Needed: the standing axle of a conveyor roller, which also holds two side frames at their distance.

- The frames' inner faces are 800 mm apart. M8 screws come through 9 mm holes in them and reach 13.5 mm past those faces.
- Each screw clamps with about 7.5 kN. The axle must not turn or slip.
- Two ball bearings with a 15 mm bore slide on by hand, centred 19.5 mm from each end.
- Plastic caps with 14.75 mm lands press on outside the bearings.
- Up to 350 N acts on one bearing, from goods and belt together.
- Length within 0.3 mm, because it sets the roller's end play.
- At most 1.2 kg. Dry indoor air.
- 18,000 a year.

Bright drawn bar at 15 h9 already fits the bearings, so its diameter stays as bought. Only the ends are worked: sawn, faced to 800 ± 0.3, chamfered by 0.4, drilled and tapped. That makes 36,000 tapped holes a year, hence free-cutting steel. A film of oil is enough protection indoors.

The thread is 18 mm deep, so a screw reaching in 13.5 mm clamps before it runs out of thread. The 6.8 mm drill goes to 24 mm, which leaves room for the tap's lead and the chips. Flat end faces do the holding: 7.5 kN at a friction of 0.15 resists 1.1 kN, against 350 N of load.

Bending is small because the bearings sit close to the frames: 350 N × 19.5 mm over the 317 mm³ of the drilled section is 22 MPa. The bar can therefore stay at the bearing's size along its whole length, at about 1.1 kg.

CAD program (CadQuery, mm):

```python
"""Shaft."""

import cadquery as cq

WIDTH = 800  # between the webs
SHAFT_D, SHAFT_CHAMFER = 15, 0.4
THREAD_D = 8
THREAD_L = 18
TAP_DRILL, TAP_DRILL_L = 6.8, 24

shaft = (
    cq.Workplane("XY")
    .circle(SHAFT_D / 2)
    .extrude(WIDTH / 2, both=True)
    .faces("<Z or >Z")
    .edges()
    .chamfer(SHAFT_CHAMFER)
)
for end in (">Z", "<Z"):
    shaft = (
        shaft.faces(end)
        .workplane(origin=(0, 0, 0))
        .cboreHole(TAP_DRILL, THREAD_D, THREAD_L, TAP_DRILL_L)
    )

result = shaft
```
